A belt and two pulleys run along the right flank of a robot's forearm. This part closes that flank to IP54 and comes off for belt service.

From the wrist's bending axis, forward and up positive, in mm:
- The flank's edge is a 58 radius round the axis in front and a straight line at −408 behind.
- Above, it follows a 662 radius about (−321, −545); below, a 1,042 radius about (−397, −1,020).
- Its two rear corners are rounded by 12, and the two corners where the front radius meets the upper and lower edges by 20.
- M4 threads at (−399.5, 105), (−399.5, 29), (−195, 98), (−195, 9), (−50, 52) and (−70, −24).
- The pulleys stand 18.4 out from the flank.
- A foam gasket lies on the edge, 5 wide and 2 thick, with 6.8 holes at the screws. It seals when squeezed to 1.4 and must not be crushed further.
- 200 a year.

The gasket decides the details. Soft foam can't tell a fitter when to stop turning, so a collar 1.4 mm high and 6.8 mm across stands under each screw. It passes through the gasket's hole and seats on metal when the foam is squeezed by 30%. The collar is itself plastic, though. Its foot, 6.6 mm across round a 4.8 mm hole, has 16 mm², and ABS yields at some 40 MPa: that is 640 N, which an M4 screw reaches at 0.2 × 0.004 m × 640 N = 0.5 N·m. So the screws are tightened with a driver set to 0.3 N·m, which puts 375 N or 23 MPa on the collar.

The shell follows the flank's outline and is 24 mm deep with a 3 mm wall. On its collars it leaves 1.4 + 21 − 18.4 = 4 mm over the pulleys.

Such a curved outline with collars and ears in one piece calls for moulding, in ABS. The screws sit in notches 9 mm wide, on ears 3.5 mm thick. The notches open to the side and outward, so the mould needs no slides for them. Sides lean 1° for the draw, and the outer edge is rounded by 9 mm.

The part in FreeCAD (millimetres):

```python
"""Right cover.

x points forward and z up. The wrist's bending axis lies at x = 740, z = 0.
The rim is drawn at y = -86 and the shell reaches out toward -y; the collars' feet, at y = -84.6, are what rests on the flank.
"""

import math
import FreeCAD as App
import Part
from FreeCAD import Vector

X = Vector(1, 0, 0)
Z = Vector(0, 0, 1)
FOREARM_L = 740
COVER_WALL = 3
GASKET_GAP = 1.4
COLLAR_D = 6.8
J5 = Vector(FOREARM_L, 0, 0)
FORK_R, FORK_Y = 58, 86
FOREARM_BACK = 332
FOREARM_TOP, FOREARM_TOP_R = Vector(419, -545, 0), 662  # centre and radius of the beams' upper edge
FOREARM_BELLY, FOREARM_BELLY_R = Vector(343, -1020, 0), 1042
REAR_R, NECK_R = 12, 20  # corner radii of the side outline
SIDE_COVER_L = 24
SIDE_COVER_SCREWS = [(340.5, 105), (340.5, 29), (545, 98), (545, 9), (690, 52), (670, -24)]


def side_plane(y):
    """Sketch plane for a side view: x forward, z up."""
    return App.Placement(Vector(0, y, 0), App.Rotation(X, 90))


def toward(start, end, distance):
    """The point at a distance from start, in the direction of end."""
    return start + (end - start).normalize() * distance


def arc(centre, start, end):
    """The shorter arc about centre from start to end."""
    middle = toward(centre, (start + end) * 0.5, (start - centre).Length)
    return Part.Arc(start, middle, end).toShape()


def rear_centre(centre, radius):
    """Centre of a rear corner, at a given distance from the centre of a beam's edge."""
    x = FOREARM_BACK + REAR_R
    return Vector(x, centre.y + math.sqrt(radius**2 - (x - centre.x) ** 2), 0)


def neck_centre(centre, radius):
    """Centre of the fillet between a beam's edge and the round end of the fork."""
    line = J5 - centre
    along = (radius**2 - (FORK_R + NECK_R) ** 2 + line.Length**2) / (2 * line.Length)
    across = math.sqrt(radius**2 - along**2)
    line.normalize()
    return centre + line * along + Vector(-line.y, line.x, 0) * across


def forearm_outline(inset=0):
    """Side view of the fork's beams and their covers."""
    back = FOREARM_BACK + inset
    top_r, belly_r, end_r = FOREARM_TOP_R - inset, FOREARM_BELLY_R + inset, FORK_R - inset
    rear_top = rear_centre(FOREARM_TOP, FOREARM_TOP_R - REAR_R)
    rear_belly = rear_centre(FOREARM_BELLY, FOREARM_BELLY_R + REAR_R)
    neck_top = neck_centre(FOREARM_TOP, FOREARM_TOP_R + NECK_R)
    neck_belly = neck_centre(FOREARM_BELLY, FOREARM_BELLY_R - NECK_R)

    p1 = Vector(back, rear_belly.y, 0)
    p2 = Vector(back, rear_top.y, 0)
    p3 = toward(FOREARM_TOP, rear_top, top_r)
    p4 = toward(FOREARM_TOP, neck_top, top_r)
    p5 = toward(J5, neck_top, end_r)
    p6 = toward(J5, neck_belly, end_r)
    p7 = toward(FOREARM_BELLY, neck_belly, belly_r)
    p8 = toward(FOREARM_BELLY, rear_belly, belly_r)
    return Part.Wire([
        Part.LineSegment(p1, p2).toShape(),
        arc(rear_top, p2, p3),
        arc(FOREARM_TOP, p3, p4),
        arc(neck_top, p4, p5),
        Part.Arc(p5, J5 + X * end_r, p6).toShape(),
        arc(neck_belly, p6, p7),
        arc(FOREARM_BELLY, p7, p8),
        arc(rear_belly, p8, p1),
    ])


COVER_EAR, COVER_HOLE, COVER_DRAFT, NOTCH_W, NOTCH_BOSS_R = 3.5, 4.8, 1, 9, 7.2


def side_cover_body(wall):
    """The side outline, drawn out along z with draft and rounded at its far edge."""
    length = SIDE_COVER_L - wall
    draft = length * math.tan(math.radians(COVER_DRAFT))
    far = forearm_outline(wall + draft).translated(Z * length)
    body = Part.makeLoft([forearm_outline(wall), far], True, True)
    return body.makeFillet(9 - wall, [e for e in body.Edges if e.CenterOfMass.z > length - 0.01])


def ear_planes():
    """A plane on the rim at each screw, with x toward the nearest side."""
    rim = forearm_outline()
    planes = []
    for x, y in SIDE_COVER_SCREWS:
        p = Vector(x, y, 0)
        side = rim.distToShape(Part.Vertex(p))[1][0][0] - p
        planes.append(App.Placement(p, App.Rotation(Z, math.degrees(math.atan2(side.y, side.x)))))
    return planes


def slot(length, r, z):
    """A slot from the origin along x, with its end centres a length apart."""
    a, b = Vector(0, r, z), Vector(0, -r, z)
    c, d = Vector(length, -r, z), Vector(length, r, z)
    return Part.Wire([
        Part.Arc(a, Vector(-r, 0, z), b).toShape(),
        Part.LineSegment(b, c).toShape(),
        Part.Arc(c, Vector(length + r, 0, z), d).toShape(),
        Part.LineSegment(d, a).toShape(),
    ])


spread = SIDE_COVER_L * math.tan(math.radians(COVER_DRAFT))
ears = ear_planes()


def cover_outside():
    """The outer form, with the notches along its side that the screws go down."""
    notch = Part.makeLoft([
        slot(16, NOTCH_W / 2, COVER_EAR),
        slot(16, NOTCH_W / 2 + spread, COVER_EAR + SIDE_COVER_L),
    ], True, True)
    return side_cover_body(0).cut([notch.transformed(ear.toMatrix()) for ear in ears])


boss = Part.makeCone(NOTCH_BOSS_R, NOTCH_BOSS_R + spread, SIDE_COVER_L + 1, Vector(0, 0, -1))
inside = side_cover_body(COVER_WALL).cut([boss.transformed(ear.toMatrix()) for ear in ears])
shell = cover_outside().cut(inside)

feet = [Vector(x, y, -GASKET_GAP) for x, y in SIDE_COVER_SCREWS]
shell = shell.fuse([Part.makeCone(COLLAR_D / 2 - 0.1, COLLAR_D / 2, GASKET_GAP, p) for p in feet]).removeSplitter()
shell = shell.cut([Part.makeCylinder(COVER_HOLE / 2, COVER_EAR + GASKET_GAP, p) for p in feet]).removeSplitter()

result = shell.transformed(side_plane(-FORK_Y).toMatrix())
Part.show(result)
```
